- End plate of a cord winch in a back-worn pack; it carries one end of two shafts and two pins.
- Datum: spool axis; x toward the cord's outlet, y toward the wearer.
- Spool bearing: 8 × 16 × 5 mm, at the origin. Feed-roller bearing: 6 × 13 × 5, at (31.3, 6.65); their gears need 32 mm between centres.
- Pins: 3 mm at (36, -15.5) and 4 mm at (44.8, -9), held fast here and free to slide at their other ends.
- Printed housing against the inner face: M3 screws at (-18, -17), (-18, 17), (60, -2), (60, 15).
- Case: floor at y = 22, with M3 screws from below at x = -8 and 48; roof at y = -24.5; end wall at x = 70.5.
- Load: 267 N in the cord; about 190 N reaches this spool bearing.
- 50 a year; dry.

Gears and bearings depend on where two seats lie, so both seats and both pin holes are machined in one holding. 6061-T6 milled to 6 mm does this. Printed nylon would creep under the cord's pull and let the centres wander.

The 5 mm deep seats leave a 1 mm land behind each bearing, opened to 12 and 10 mm so that it touches only the outer ring. The seats are 0.006 mm under the bearings' size for a light press, with a 0.3 mm lead-in. The pin holes are reamed 0.02 mm under, so the pins stay in this plate when the other comes off.

The outline is 89 × 46 mm. Its lower edge stands on the case floor and is tapped M3, 10 mm deep, in the middle of the thickness; 1.5 mm of metal remains on each side of the thread. The housing's screws pass through 3.4 mm holes.

The part in build123d (millimetres):

```python
"""Outer plate."""

import math
from build123d import *

BEARING_FIT = 0.006
PRESS_FIT = 0.02  # of a pin in a reamed hole
M3_HOLE = 3.4
CORD_D = 2
SPOOL_D = 25
CORD_R = (SPOOL_D + CORD_D) / 2
MODULE = 1
SPOOL_TEETH = 39
FEED_TEETH = 25  # the feed roller runs a tenth faster than the cord
SIDE_T = 6
SIDE_X = (-23, 66)
SIDE_Y = (-24, 22)
SIDE_R = 4
SPOOL_BEARING, FEED_BEARING = (8, 16, 5, 10.6), (6, 13, 5, 8.2)  # 688 and 686: bore, outside, width, inner ring
FEED_ANGLE = 12
FEED_D = 19
FEED_DISTANCE = MODULE * (SPOOL_TEETH + FEED_TEETH) / 2
IDLER_PIN = 3
IDLER_PIVOT = (36, -15.5)
PULLEY_ROOT_D = 10
PULLEY_PIN = 4
SHOULDER_FREE = 2
LEAD_IN = 0.3
FOOT_DEEP = 10
OUTLET_Y = -15
SIDE_SCREWS = [(-18, -17), (-18, 17), (60, -2), (60, 15)]
BELL_SCREWS, BELL_PEGS, FOOT_SCREWS = [(18, -17), (18, 17)], [(-6, -20), (6, -20)], (-8, 48)
PEG_HOLE = 3.2
CENTRED_DOWN = (Align.CENTER, Align.CENTER, Align.MAX)


def polar(radius, angle, centre=(0, 0)):
    return (centre[0] + radius * math.cos(math.radians(angle)), centre[1] + radius * math.sin(math.radians(angle)))


def rounded(corners):
    """A polygon whose corners (x, y, radius) are rounded; the radius may be left off."""
    ends = []
    for before, corner, after in zip(corners[-1:] + corners[:-1], corners, corners[1:] + corners[:1]):
        at, radius = Vector(corner[:2]), corner[2] if len(corner) > 2 else 0
        a, b = (Vector(before[:2]) - at).normalized(), (Vector(after[:2]) - at).normalized()
        half = math.acos(max(-1, min(1, a.dot(b)))) / 2
        ends.append((at + a * (radius / math.tan(half)), at + (a + b).normalized() * (radius / math.sin(half) - radius),
                     at + b * (radius / math.tan(half))) if radius else (at,))
    with BuildSketch() as sketch:
        with BuildLine():
            for this, following in zip(ends, ends[1:] + ends[:1]):
                if len(this) == 3:
                    ThreePointArc(*this)
                Line(this[-1], following[0])
        make_face()
    return sketch.sketch


def oblong(x0, x1, y0, y1, radius=0):
    return rounded([(x0, y0, radius), (x1, y0, radius), (x1, y1, radius), (x0, y1, radius)])


def facing(at, way, x=None):
    """A place whose z points that way."""
    return Location(Plane(origin=at, z_dir=way, x_dir=x))


FEED = polar(FEED_DISTANCE, FEED_ANGLE)
CORD_NORMAL = FEED_ANGLE + math.degrees(math.acos((CORD_R + (FEED_D + CORD_D) / 2) / FEED_DISTANCE))  # the cord crosses between spool and feed roller
PULLEY_R = (PULLEY_ROOT_D + CORD_D) / 2
PULLEY = ((CORD_R + PULLEY_R - (OUTLET_Y + PULLEY_R) * math.sin(math.radians(CORD_NORMAL))) / math.cos(math.radians(CORD_NORMAL)), OUTLET_Y + PULLEY_R)
SEATS = [(at, outside - BEARING_FIT, width, bore + 2 * SHOULDER_FREE) for at, (bore, outside, width, _) in (((0, 0), SPOOL_BEARING), (FEED, FEED_BEARING))]


def pin_holes(side):
    """The pins are tight in the outer plate and slide into the inner one."""
    return [(at, d - PRESS_FIT * (side < 0)) for at, d in ((IDLER_PIVOT, IDLER_PIN), (PULLEY, PULLEY_PIN))]


side = -1

with BuildPart() as plate:
    with BuildSketch():
        add(oblong(*SIDE_X, *SIDE_Y, SIDE_R))
    extrude(amount=side * SIDE_T)
    for at, seat, depth, behind in SEATS:
        with Locations(facing((*at, 0), (0, 0, -side))):
            CounterBoreHole(behind / 2, seat / 2, depth)
            Cone(seat / 2, seat / 2 + LEAD_IN, LEAD_IN, align=CENTRED_DOWN, mode=Mode.SUBTRACT)
    for at, d in pin_holes(side):
        with Locations(facing((*at, 0), (0, 0, -side))):
            CounterSinkHole(d / 2, d / 2 + LEAD_IN, counter_sink_angle=90)
    with Locations(*SIDE_SCREWS):
        Hole(M3_HOLE / 2)
    if side > 0:
        with Locations(*BELL_SCREWS):
            Hole(1.5)  # M3
        with Locations(*BELL_PEGS):
            Hole(PEG_HOLE / 2)
    with Locations(*[facing((x, SIDE_Y[1], side * SIDE_T / 2), (0, 1, 0)) for x in FOOT_SCREWS]):
        Cylinder(1.5, FOOT_DEEP, align=CENTRED_DOWN, mode=Mode.SUBTRACT)  # M3

result = plate.part
```
